A gantry's runway is screwed to a plate on top of each column, and that plate overhangs the column along the runway. This rib supports the overhang. With the corner between the column's face and the plate's underside as datum, the plate reaches 130 mm out, and its M16 screws stand 95 mm out. Two ribs share each overhang, 42 mm either side of the column's middle. The screws stand 82 mm from that middle with 30 mm washers, and are tightened from below, so their way must stay open. When the bridge hits its end buffers, each rib takes about 5 kN up or down at the screws' distance. The machine stands indoors; 960 ribs are needed a year.

At 960 a year and with no precise faces, a flat laser-cut plate that is welded on two edges is enough. I cut it from 12 mm S235. It reaches 125 mm under the plate, which leaves 5 mm at the plate's edge for the weld to end on, and runs 220 mm down the column to spread the moment along the tube's wall.

The free edge slopes between two 12 mm square tips, so that no feather edge burns away in welding. At 12 mm thick the rib ends 48 mm from the column's middle, and the washers begin at 67 mm, so 19 mm stays free beside them.

Two upright slots, 46 × 36 and 36 × 22 mm, are cut in the same pass. Through both of them the section still has about 55,000 mm³, and 5,000 N × 63 mm gives 6 MPa.

The inner corner is cut off at 45°, 15 mm along each edge, because the plate is fillet-welded to the column just there. A bead with 5 mm legs would hold a sharp corner 2.5 mm off both faces; with the cut, 10 mm stays free beside the bead on each face.

The part in CadQuery (millimetres):

```python
"""Cap gusset, drawn upside down: the origin is the corner between column and plate, x runs out under the plate and z down the column."""

import cadquery as cq

base = 125
h = 220
tip = 12
t = 12
corner = 15  # the cut corner clears the weld between column and plate
slots = ((46, 50, 46, 36), (32, 118, 36, 22))

gusset = (
    cq.Workplane("XZ")
    .polyline([(corner, 0), (base, 0), (base, tip), (tip, h), (0, h), (0, corner)])
    .close()
)
for x, z, length, width in slots:
    gusset = gusset.moveTo(x, z).slot2D(length, width, 90)
gusset = gusset.extrude(t / 2, both=True)

result = gusset
```
